A small nylon wheel on a mower's front caster needs something to turn on. The wheel's bore is 8.2 mm at the middle and widens to 8.5 mm at both ends, so that it leaves its mould; its hub is 29.2 mm long. It runs between two steel legs, 30 mm apart inside and 35 mm outside, each with an 8.2 mm hole on the same line.

The worst bump loads the wheel with 126 N across its axis. Turning is slow, without grease, in wet grass and grit. The dealer must be able to take the wheel out to clear wound-up grass, using a small screwdriver, and put it back with the same parts. Up to 5 mm is free outside each leg. We buy or make 20,000 a year.

An 8 mm pin runs in both the hub and the legs with at least 0.2 mm of play. Strength doesn't decide anything: even with the whole 126 N at mid-span between the legs, bending is 126 × 32.5 / 4 = 1.0 N m, or 20 MPa. A new wheel bears only on a short band at the middle of its tapered bore. If that is 5 mm long, pressure on the nylon is 126 / (8 × 5) = 3.2 MPa in the worst bump, low enough to run dry at so slow a turn; it falls toward 126 / (8 × 29) = 0.5 MPa as the band wears longer.

Rust would roughen the surface and wear the wheel, so the pin is stainless 304.

One end has a head, 12 mm across and 2.5 mm thick. Near the other a groove 7 mm in diameter and 1 mm wide takes a standard retaining clip, which a screwdriver pushes off and which can be used again. From head to groove is 35.3 mm, so the clip never pinches the legs. The tip is chamfered to find the second hole.

The head is upset from wire in one blow and the groove is rolled, which wastes almost no steel; turning would cut a 12 mm bar down to 8.

CAD program (build123d, mm):

```python
"""Caster pin."""

from build123d import *

FORK_T = 2.5
FORK_GAP = 30


def profile(points):
    """A half section (radius, z), to be revolved about z."""
    return Face(Wire.make_polygon([(r, 0, z) for r, z in points]))


PIN_GRIP = FORK_GAP + 2 * FORK_T + 0.3
CASTER_PIN_PROFILE = [(0, -2.5), (5.5, -2.5), (6, -2), (6, 0), (4, 0), (4, PIN_GRIP), (3.5, PIN_GRIP), (3.5, PIN_GRIP + 1), (4, PIN_GRIP + 1), (4, PIN_GRIP + 2.5), (3.4, PIN_GRIP + 3.1), (0, PIN_GRIP + 3.1)]

with BuildPart() as pin:
    revolve(profile(CASTER_PIN_PROFILE), Axis.Z)

result = pin.part
```
